Design the side rail for the lower, folding half of a boat's boarding ladder. Heights are from the ladder's foot. Two step bars with 21 mm round ends are welded to the rail at 20 and 260 mm, and a push-in plug closes the bottom with a 2 mm flange below the rail. At 420 mm the rail turns on a 7.9 mm bolt, in a hinge whose front web is curved to an 11 mm radius and stands 11 mm in front of the rail's axis, from 432.5 to 464.5 mm up. The rail must run past the bolt and stop against that web, but the upper rail's capped end starts at 450.5 mm and this rail gets a 2 mm cap too. A climber puts 668 N down on each rail and 223 N toward the hull at the bottom step. It works in sea water, and weight matters; 40,000 are needed a year.

The web's curve calls for a 22 mm round tube, and sea water for 316. Stock tube, sawn and cross-drilled in a jig, needs no forming.

The push bends the rail most at the bolt: 223 N × 400 mm = 89,000 Nmm. The 8 mm hole runs crosswise, through the sides that this bending stresses least. A 1 mm wall would reach about 270 MPa even without the hole, well over annealed 316's 205 MPa. A 1.5 mm wall would give about 197 MPa at the hole, plus 9 MPa from the weight. That is right at yield, with no margin, on a rail that carries a climber, so the wall is 2 mm. That brings the total down to 159 + 7 = 166 MPa, a fifth under yield, for about 0.1 kg more a rail.

The bore is then 18 mm. The ladder's standoff arms have a 19 mm bore and a plug with fins 19.6 mm across, which is too tight here. The plug's designer is asked for a second one for this rail, with fins 18.6 mm across.

The tube runs from 2 mm, above the plug's flange, to 444.5 mm. That leaves a 24.5 mm tail to bear on the web, and room for both caps.

CAD program (CadQuery, mm):

```python
"""Lower rail."""

import cadquery as cq

TUBE = 22
WALL = 2  # 1.5 would reach yield at the hinge bolt under a climber
R = TUBE / 2
BOLT_HOLE = 8
HINGE_Z = 448.5
HINGE_PITCH = 57
LOWER_BOLT_Z = HINGE_Z - HINGE_PITCH / 2
TAIL = 24.5  # the tube beyond each hinge bolt, which stops in the cold-hardened web
LOWER_END = LOWER_BOLT_Z + TAIL
PLUG_RIM = 2


def cross_hole(y, z, d):
    """A drill's path right through, parallel to the steps."""
    return cq.Workplane("YZ", origin=(-TUBE, y, z)).circle(d / 2).extrude(2 * TUBE)


rail = (
    cq.Workplane("XY", origin=(0, 0, PLUG_RIM))
    .circle(R)
    .circle(R - WALL)
    .extrude(LOWER_END - PLUG_RIM)
    .cut(cross_hole(0, LOWER_BOLT_Z, BOLT_HOLE))
)

result = rail
```
